Design the right shell of a toy's gearbox, 200,000 a year. Datum: floor under the robot's middle; x rearward, y right, z up. Places are x/z.

- Beam and arch: faces at y 19.7. Beam's rests at z 20.3, x ±6.7 to ±11.5.
- Left shell: meets at y 0; 2.2 mm pegs, ribbed to 2.5, at −10/23.1 and 13.6/31.
- Motor: 12 mm round, 10 over its flats, 15 long, front at y 0.9, axis 4/41.7, wires behind.
- Turning: 5.8 mm journal, 0/30.6, open outward; 2 mm shaft ending at y 16, −8.9/37.8.
- Barbed 3.1 pins: ±14.5/25.5, catching at y 13.
- Arch pin: −12.8/49.6, 3.1 mm, then 2.4 ribbed to 2.7 inside y 17.9; 9 N.
- End covers at x ±18.5: windows 3 x 4.2 at y 16.5, z 26 and 51.3; hooks at y 15.8 needing a catch at x ±13.3, z 44.2, 10 N each; clips entering the floor at x ±13.
- A 17.4 mm gear at 0/15.2 reaches in from below.

The shell has to locate a motor, two shafts and two covers without a screw, so I mould it in ABS as one 1.7 mm side plate with everything standing on its inner face. It all draws one way and needs no slides.

The motor sits in a cradle whose wall stands 0.35 mm off the can at the mouth and, with its draft, 0.19 mm at the can's back. Three ramped ribs centre it, so only they need tuning in the mould, and two pads behind it leave room for the tags. A side slot lets the wires out.

The 2 mm shaft runs in a blind 2.15 mm bore, and the journal in a 6.0 mm hole through the plate. Bosses 4.9 mm deep back the pins, and their inner faces are the barbs' catches at y 13.

Each cover hook pulls 10 N on a rib 1.4 mm thick, 2.1 mm from the plate: 21 N mm on 0.91 mm³, or 23 MPa at most. The floor is slotted for the gear and for the clips.

The model, in build123d:

```python
"""Right body half. x points forward, against the brief's x; y is the brief's z, up from the floor; z points outward from the plate's inner face, which lies at the brief's y 17.9."""

from math import atan2, cos, hypot, pi, radians, sin, tan
from build123d import *

HOLE = 3.2                  # the kit's standard hole
PLAY = 0.2                  # running fits
SHAFT_PLAY = 0.15           # steel shafts in moulded holes
SLIP = 0.1                  # pegs and tabs that a barb holds
RIB_GRIP = 0.1              # push fits: the peg is clear of its hole, and only knife-edged ribs stand into it
RIB_LAND, RIB_HEIGHT, RIB_RAMP, RIB = 0.1, 0.15, 0.4, 1.6       # a millimetre of rib holds about 4 N, a push fit 15 to 25
THREE_RIBS = (90, 210, 330)
LEAD = 0.3                  # lead-in chamfer
DRAFT = 1.0
DEEP_DRAFT = 0.6            # long ribs, posts and skirts
HALF_WIDTH = 19.7           # inner face of beams and arches
SEAT = 2.9                  # straight length of a peg's seat
AXLE_X, AXLE_Z = 14.5, 10.0
ROW = 5.2                   # between the beam's two rows of holes
IDLER_Z = AXLE_Z + ROW
OUTER_CENTRES = round(hypot(AXLE_X, ROW), 1)
OUTPUT_Z = IDLER_Z + OUTER_CENTRES
GUIDE_Z = 25.5
COUNTER_CENTRES, COUNTER_ANGLE = 11.5, 141      # countershaft, seen from the output shaft
MOTOR_CENTRES, MOTOR_ANGLE = 11.8, 70           # motor, seen from the output shaft
SHAFT_D = 2.0
COUNTER_LENGTH = 32.0
SOCKET_D = 5.8
MOTOR_D, MOTOR_FLATS, MOTOR_LENGTH, MOTOR_FACE_Y = 12.0, 10.0, 15.0, 0.9
CRADLE_WALL = 1.5
CRADLE_PLAY = 0.35
CRADLE_RAMP = 1.5
LEAD_SLOT = 3.6
STOP_T = 1.4
STOP_Z = 3.2
PAD = (1.2, 2.0)
BODY_X, BODY_BOTTOM, BODY_TOP, PLATE = 18.5, 20.3, 58.7, 1.7
BODY_Y = HALF_WIDTH - SLIP
INSIDE = BODY_Y - PLATE
SCALLOP_R, SCALLOP_DEPTH, HORN_X, HORN = 5.6, 3.8, (7.6, 9.0), 1.2
TRAY_Z, TRAY_X, LEDGE_Z, LEDGE_X, LEDGE_END, TRAY_WALL, TRAY_HOLE = 49.3, 12.0, 53.3, 15.4, 17.2, 1.6, 5.0
TRAY_BLEND, TOP_LIP, LEDGE_STEP, LEDGE_STEP_Y = 1.5, 1.6, 1.0, 9.0
FLOOR_Z, FLOOR_WALL, TROUGH_R, GEAR_SLOT = 20.6, 1.4, (10.4, 11.6), (7.5, 3.2)       # the slot: half its length and width
KEEL_X, KEEL = (6.6, 5.9), 1.7          # drops between the beam's two rests
MOUNT_BOSS_D, BOSS_D, BOSS, BOSS_FLOOR, BOSS_EYE = 7.0, 5.6, 4.9, 1.2, 2.0
MOUNT_HOLE, TOP_HOLE, MIDDLE_HOLE = (12.8, 49.6), (11.2, 54.6), (7.0, 38.4)
BLIND_HOLE, MOUNT_SEAT_D = 2.4, 2.6
DOWELS, DOWEL_D, DOWEL_PEG, DOWEL_POST_D, DOWEL_TUBE_D = ((-10.0, 23.1), (13.6, 31.0)), 2.4, 3.0, 3.2, 4.8
CATCH_X, CATCH_Z, CATCH_T, CATCH_W = 13.3, 44.2, 1.4, 3.6       # for the covers' hooks
TAB_Z, TAB_SIZE, TAB_ROOT = (26.0, 51.3), (4.0, 2.8), 2.4
COVER_T = 1.9
CLIP_W = 4.6
CLIP_X = 13.9
CLIP_NOSE = 1.4


def polar(r, angle, about=(0, 0)):
    return about[0] + r * cos(radians(angle)), about[1] + r * sin(radians(angle))


COUNTER = polar(COUNTER_CENTRES, COUNTER_ANGLE, (0, OUTPUT_Z))
MOTOR = polar(MOTOR_CENTRES, MOTOR_ANGLE, (0, OUTPUT_Z))
COVER_FACE = BODY_X + COVER_T
DOWN = (Align.CENTER, Align.CENTER, Align.MAX)


def outline(*points):
    """A closed polygon, whichever way round its corners are given."""
    area = sum(a[0] * b[1] - b[0] * a[1] for a, b in zip(points, points[1:] + points[:1]))
    with BuildSketch(mode=Mode.PRIVATE) as shape:
        Polygon(*(points if area > 0 else points[::-1]), align=None)
    return shape.sketch


def span(x0, x1, y0, y1):
    """A rectangle between two corners."""
    return outline((x0, y0), (x1, y0), (x1, y1), (x0, y1))


def turned(*points):
    """A body of revolution about z, from its (radius, z) corners."""
    with BuildPart(mode=Mode.PRIVATE) as body:
        with BuildSketch(Plane.XZ):
            add(outline(*points))
        revolve(axis=Axis.Z)
    return body.part


def drafted(shape, z, amount, taper=DRAFT):
    """A sketch extruded from height z, up or down, and narrowing as it goes."""
    neutral = Plane((0, 0, z), z_dir=(0, 0, amount))
    with BuildPart(mode=Mode.PRIVATE) as prisms:
        for face in shape.faces():
            prism = Solid.extrude(Pos(0, 0, z) * face, (0, 0, amount))
            add(prism.draft(prism.faces() - prism.faces().filter_by(Plane.XY), neutral, taper))
    return prisms.part


def bore(d, z0, z1, low=0.0, high=0.0):
    """What a hole takes away, with a lead-in at its low or its high mouth."""
    r = d / 2
    return turned((0, z0), *(((r + low, z0), (r, z0 + low)) if low else ((r, z0),)), *(((r, z1 - high), (r + high, z1)) if high else ((r, z1),)), (0, z1))


def peg(d, root, length):
    """A peg that hangs down from height root, with a lead-in at its tip."""
    r, tip = d / 2, root - length
    return turned((0, root), (r, root), (r, tip + LEAD), (r - LEAD, tip), (0, tip))


def peg_hole(mouth, floor, d=HOLE, seat=SEAT):
    """What a deep hole for a peg takes away: a lead-in, a short straight seat, and draft from there to its floor."""
    r, way = d / 2, 1 if floor > mouth else -1
    end = mouth + way * (LEAD + seat)
    return turned((0, mouth), (r + LEAD, mouth), (r, mouth + way * LEAD), (r, end), (r - abs(floor - end) * tan(radians(DRAFT)), floor), (0, floor))


def crush_ribs(r, start, end, angles=THREE_RIBS, way=1, height=RIB_HEIGHT, ramp=RIB_RAMP, taper=0.0):
    """Knife-edged ribs with their lands at radius r, on a peg (way 1) or a socket's wall (-1). They rise in a ramp from start, the end that enters first."""
    apex, foot, full = r + way * RIB_LAND / 2, r - way * (height + PLAY), start + (ramp if end > start else -ramp)
    spread = way * abs(end - start) * tan(radians(taper)) / cos(pi / 4)        # draft on the flanks of long ribs
    with BuildPart(mode=Mode.PRIVATE) as ribs:
        for angle in angles:
            for z, tip in ((start, apex), (end, apex + spread)):
                with BuildSketch(Plane.XY.offset(z)):
                    add(outline((tip, 0), (foot, tip - foot), (foot, foot - tip)), rotation=angle)
            loft(ruled=True)
        add(turned((0, start), (r - way * (height + SLIP / 2), start), (r, full), (r, end), (0, end)), mode=Mode.INTERSECT if way > 0 else Mode.SUBTRACT)
    return ribs.part


def ribbed_peg(hole, root, length, ribbed, angles=THREE_RIBS):
    """A peg that hangs down from height root, clear of its hole, with crush ribs from the root."""
    with BuildPart(mode=Mode.PRIVATE) as push_fit:
        add(peg(hole - PLAY, root, length))
        add(crush_ribs((hole + RIB_GRIP) / 2, root - ribbed, root, angles))
    return push_fit.part


def motor_section(grow=0.0):
    with BuildSketch(mode=Mode.PRIVATE) as shape:
        Circle(MOTOR_D / 2 + grow)
        Rectangle(2 * MOTOR_D, MOTOR_FLATS + 2 * grow, mode=Mode.INTERSECT)
    return shape.sketch


hand = -1

both = lambda x, z: ((-x, z), (x, z))
counter = (hand * COUNTER[0], COUNTER[1])
motor = (hand * MOTOR[0], MOTOR[1])
dowels = [(hand * x, z) for x, z in DOWELS]
under, scallop = TRAY_Z - TRAY_WALL, (0, BODY_TOP - SCALLOP_DEPTH + SCALLOP_R)
mitre = TRAY_WALL * tan(atan2(LEDGE_Z - TRAY_Z, LEDGE_X - TRAY_X) / 2)
tray = ((TRAY_X, TRAY_Z), (LEDGE_X, LEDGE_Z), (LEDGE_END, LEDGE_Z), (LEDGE_END, LEDGE_Z - TRAY_WALL), (LEDGE_X + mitre, LEDGE_Z - TRAY_WALL), (TRAY_X + mitre, under))
with BuildPart() as half:
    with BuildSketch() as plate:
        add(span(-BODY_X, BODY_X, BODY_BOTTOM, BODY_TOP))
        add(outline((-KEEL_X[0], BODY_BOTTOM), (-KEEL_X[1], BODY_BOTTOM - KEEL), (KEEL_X[1], BODY_BOTTOM - KEEL), (KEEL_X[0], BODY_BOTTOM)))
        add(outline((-hand * HORN_X[1], BODY_TOP), (-hand * HORN_X[0], BODY_TOP + HORN), (0, BODY_TOP + HORN), (0, BODY_TOP)))
        with Locations(scallop):
            Circle(SCALLOP_R, mode=Mode.SUBTRACT)
    extrude(plate.sketch, amount=PLATE, dir=(0, 0, 1))
    chamfer(half.faces().sort_by(Axis.Z)[-1].outer_wire().edges(), LEAD)
    # the lip along the top edge
    with BuildSketch(mode=Mode.PRIVATE) as lip:
        add(span(-BODY_X, BODY_X, BODY_TOP - TOP_LIP, BODY_TOP + HORN))
        with Locations(scallop):
            Circle(SCALLOP_R + TOP_LIP)
        add(plate.sketch, mode=Mode.INTERSECT)
    add(drafted(lip.sketch, 0, -TOP_LIP))
    # the floor, dished under the fine gears and open where the idler reaches in
    with BuildSketch(mode=Mode.PRIVATE) as walls:
        with Locations((0, OUTPUT_Z)):
            Circle(TROUGH_R[1])
        add(span(-BODY_X, BODY_X, FLOOR_Z + FLOOR_WALL, BODY_TOP), mode=Mode.SUBTRACT)
        add(span(-LEDGE_END, LEDGE_END, FLOOR_Z, FLOOR_Z + FLOOR_WALL))
        with Locations((0, OUTPUT_Z)):
            Circle(TROUGH_R[0], mode=Mode.SUBTRACT)
        # the tray, and the posts that meet the other half
        add(outline(*tray, *((-x, z) for x, z in tray[::-1])))
        fillet(walls.vertices().filter_by(lambda v: abs(v.X) < LEDGE_END - 0.1 and v.Y > OUTPUT_Z), TRAY_BLEND)
        with Locations(*dowels):
            Circle((DOWEL_POST_D if hand > 0 else DOWEL_TUBE_D) / 2)
    add(drafted(walls.sketch, 0, -INSIDE, DEEP_DRAFT))
    add(drafted(span(-GEAR_SLOT[0], GEAR_SLOT[0], BODY_BOTTOM - KEEL, FLOOR_Z + FLOOR_WALL + SLIP), -INSIDE, GEAR_SLOT[1]), mode=Mode.SUBTRACT)
    for s in (-1, 1):       # slots at the floor's seam for the covers' clips
        add(drafted(span(s * (CLIP_X - CLIP_NOSE - SLIP), s * (CLIP_X + PLAY), BODY_BOTTOM, FLOOR_Z + FLOOR_WALL), -INSIDE, CLIP_W / 2 + PLAY), mode=Mode.SUBTRACT)
    for s in (-1, 1):
        add(drafted(span(s * (LEDGE_END - LEDGE_STEP), s * (BODY_X - PLAY), LEDGE_Z - LEDGE_STEP, LEDGE_Z + LEDGE_STEP), 0, LEDGE_STEP_Y - INSIDE, DEEP_DRAFT))
    # bosses behind the pins' holes, and the countershaft's bearing
    for d, places in ((MOUNT_BOSS_D, both(*MOUNT_HOLE)), (BOSS_D, (*both(*TOP_HOLE), *both(AXLE_X, GUIDE_Z), counter))):
        with Locations(*places):
            Cone(d / 2 - BOSS * tan(radians(DRAFT)), d / 2, BOSS, align=DOWN)
    # catches and tabs for the covers
    for s in (-1, 1):
        add(drafted(span(s * CATCH_X, s * (CATCH_X + CATCH_T), CATCH_Z, MOUNT_HOLE[1] - HOLE / 2 - 1), 0, -CATCH_W, DEEP_DRAFT))
    with Locations(*((s * (COVER_FACE + BODY_X - TAB_ROOT) / 2, z) for s in (-1, 1) for z in TAB_Z)):
        Box(COVER_T + TAB_ROOT, *TAB_SIZE, align=DOWN)
    if hand > 0:
        # pegs into the right half, and the finger that stops the motor
        with Locations(*dowels):
            add(ribbed_peg(DOWEL_D, -INSIDE, DOWEL_PEG, RIB))
        add(drafted(span(motor[0] - STOP_T / 2, motor[0] + STOP_T / 2, motor[1] + STOP_Z, TRAY_Z - TRAY_WALL / 2), 0, -INSIDE, DEEP_DRAFT))
        with Locations((motor[0], motor[1] + (STOP_Z + MOTOR_FLATS / 2) / 2, -INSIDE)):
            Box(STOP_T - 2 * PLAY, STOP_T, MOTOR_FACE_Y - PLAY / 2, align=DOWN)
    else:
        # the motor's cradle, with a slot for the leads, three crush ribs that centre the can and two pads behind it
        depth = INSIDE - MOTOR_FACE_Y
        with Locations(motor):
            add(drafted(motor_section(CRADLE_WALL), 0, -depth, DEEP_DRAFT))
            add(drafted(motor_section(CRADLE_PLAY), -depth, depth, DEEP_DRAFT), mode=Mode.SUBTRACT)
            add(drafted(span(-MOTOR_D / 2 - 2, 0, -LEAD_SLOT / 2, LEAD_SLOT / 2), -depth, depth, DEEP_DRAFT), mode=Mode.SUBTRACT)
            for across_can, angles in ((MOTOR_FLATS, THREE_RIBS[:1]), (MOTOR_D, THREE_RIBS[1:])):
                add(crush_ribs((across_can - RIB_GRIP) / 2, -depth, 0, angles, -1, CRADLE_PLAY + RIB_GRIP / 2, CRADLE_RAMP, DEEP_DRAFT))
        with Locations(*dowels):
            add(peg_hole(-INSIDE, 0, DOWEL_D), mode=Mode.SUBTRACT)
        with Locations(*((motor[0], motor[1] + s * (MOTOR_FLATS / 2 - 0.5)) for s in (-1, 1))):
            add(drafted(span(-PAD[0] / 2, PAD[0] / 2, -PAD[1] / 2, PAD[1] / 2), 0, MOTOR_LENGTH - depth))
    # holes
    with Locations(*both(AXLE_X, GUIDE_Z)):
        add(turned((0, PLATE), (HOLE / 2 + LEAD, PLATE), (HOLE / 2, PLATE - LEAD), (HOLE / 2, 0), ((HOLE + SLIP) / 2, -BOSS), (0, -BOSS)), mode=Mode.SUBTRACT)
    with Locations(*both(*MOUNT_HOLE)):     # stepped, for the arch pin's shank and its ribbed tip
        add([peg_hole(PLATE, -LEAD, seat=LEAD), peg_hole(-LEAD, BOSS_FLOOR - BOSS, MOUNT_SEAT_D, RIB)], mode=Mode.SUBTRACT)
    with Locations(*both(*TOP_HOLE)):
        add([peg_hole(PLATE, BOSS_FLOOR - BOSS, seat=LEAD), bore(BOSS_EYE, -BOSS, 0)], mode=Mode.SUBTRACT)
    with Locations((hand * MIDDLE_HOLE[0], MIDDLE_HOLE[1])):
        add(bore(HOLE, 0, PLATE, high=LEAD), mode=Mode.SUBTRACT)
    with Locations((-hand * MIDDLE_HOLE[0], MIDDLE_HOLE[1])):       # blind: the countershaft's bearing lies behind it
        Cylinder(BOSS_D / 2, BLIND_HOLE - PLATE + BOSS_FLOOR, align=DOWN)
        add(bore(HOLE, PLATE - BLIND_HOLE, PLATE, high=LEAD), mode=Mode.SUBTRACT)
    with Locations((0, OUTPUT_Z)):
        add(bore(SOCKET_D + PLAY, 0, PLATE, low=LEAD), mode=Mode.SUBTRACT)
    with Locations(counter):
        add(bore(SHAFT_D + SHAFT_PLAY, -BOSS, COUNTER_LENGTH / 2 + PLAY - INSIDE, low=LEAD), mode=Mode.SUBTRACT)
    with Locations((0, TRAY_Z - TRAY_WALL / 2, -INSIDE)):
        Cylinder(TRAY_HOLE / 2, 3 * TRAY_WALL + 0.5, rotation=(90, 0, 0), mode=Mode.SUBTRACT)

result = half.part
```
